A pack of five cells, about 0.3 kg, lies in a bay under a robotic mower and must not rattle or knock when the machine is driven over roots or dropped in its carton. The bay is 69 x 105 mm with 5 mm corners and is closed from below by a flat cover, to which the part is glued before the cover is screwed on. The pack rests on two cross-wise holders, each 10 mm wide and 102 mm long, centred 24 mm either side of the bay's middle. Their undersides are 1.4 mm above the cover, while the cells between them are 3.4 mm above it; stops in the bay's roof limit the pack upwards. Design what fills the gap between cover and pack, for 30,000 mowers a year.

The gap is 1.4 mm and varies with the stacked tolerances of cover, holders and roof stops, so it needs something that gives. A 2 mm foam sheet is squeezed to 1.4 mm under the holders, by 30 %. That keeps the pack pressed against its roof stops, with nothing hard beneath it.

A plain rectangle of 66 × 92 mm with 4 mm corners spans both holders in one piece. It leaves 1.5 mm to the bay's long walls and 6.5 mm at the ends, so it stays clear of the bay's rim if it is glued to the cover within 1 mm of its place. Further off, it can be caught between rim and cover and hold the cover open. Between the holders the foam stays free, as the cells sit 3.4 mm up.

Die-cutting from sheet suits it: there is one outline, no hole and no feature in height. It has no left, right, top or bottom, so either face can be glued down; only its place on the cover, with the long side along the bay's, needs care.

CAD program (CadQuery, mm):

```python
"""Battery pad."""

import cadquery as cq

CELL_LENGTH = 65
CELL_PITCH = 20

BATTERY_PAD = (CELL_LENGTH + 1, 4 * CELL_PITCH + 12), 4, 2  # size, corner, thickness

size, corner, thickness = BATTERY_PAD

result = (
    cq.Workplane("XY")
    .rect(*size)
    .extrude(thickness)
    .edges("|Z")
    .fillet(corner)
)
```
